- Job: keeps lake water out of a small craft's dry hull where a flooded reel case stands over an opening in the hull's floor.
- Datum: centre of the opening, x across, y toward the bow.
- Below: a flat floor with a slot 10 × 42 mm, corner radius 3 mm. Two upright pegs, Ø3.6 mm, stand at (10, 10) and (−10, −10).
- Above: the case's flat rim. Its outer edge runs from x −15.1 to 15.1 and y −24.1 to 25.1; its inner edge is 25 × 42.4 mm about the datum. The space inside the rim is wet.
- Four feet of the case, Ø4.6 mm at most, stand on the floor at (±10, ±17.5) and hold the two faces 1.2 mm apart.
- The slot must stay open for line and water.
- Pressure: about 0.1 m of water, more in a wave. No movement.
- 10,000 a year.

The gap is fixed at 1.2 mm, so the thickness sets the squeeze. Silicone sheet of 1.5 mm is pressed by 20%, which seals a low pressure without much force on the floor. Both faces are flat, so the piece can be cut from sheet with a steel-rule die; a moulded gasket would gain nothing.

The outline is 32 × 48.5 mm with 4 mm corners. It covers the rim's full 2.6 mm width at the sides and at least 2.9 mm at the ends. The slot repeats the floor's 10 × 42 mm, so no rubber hangs into the line's way.

The peg holes are Ø3.6 mm, a snug fit that places the gasket while the case comes down. The holes for the feet are Ø5 mm, so the feet reach the floor and don't stand on rubber. The narrowest web, between those holes and the slot, is 2.5 mm, enough to handle and cut cleanly.

The part in CadQuery (millimetres):

```python
"""Keel gasket."""

import cadquery as cq

SIDES = (1, -1)
CORNERS = ((1, 1), (-1, 1), (1, -1), (-1, -1))  # starboard bow, port bow, starboard stern, port stern
OUTLET_Y = 8
OUTLET_L = 47
OUTLET_SLOT = (10, 42)
OUTLET_SCREWS = [(s * 10, OUTLET_Y + e * 17.5) for s, e in CORNERS]
OUTLET_PEG = 3.6
OUTLET_PEGS = [(s * 10, OUTLET_Y + s * 10) for s in SIDES]
GASKET = 1.5


def oblong(w, h, r):
    return cq.Workplane("XY").rect(w, h).extrude(GASKET).edges("|Z").fillet(r)


result = (
    oblong(32, OUTLET_L + 1.5, 4)
    .cut(oblong(*OUTLET_SLOT, 3))
    .faces(">Z")
    .workplane(origin=(0, OUTLET_Y * -1, 0))
    .pushPoints(OUTLET_SCREWS)
    .hole(5)
    .faces(">Z")
    .workplane(origin=(0, OUTLET_Y * -1, 0))
    .pushPoints(OUTLET_PEGS)
    .hole(OUTLET_PEG)
)
```
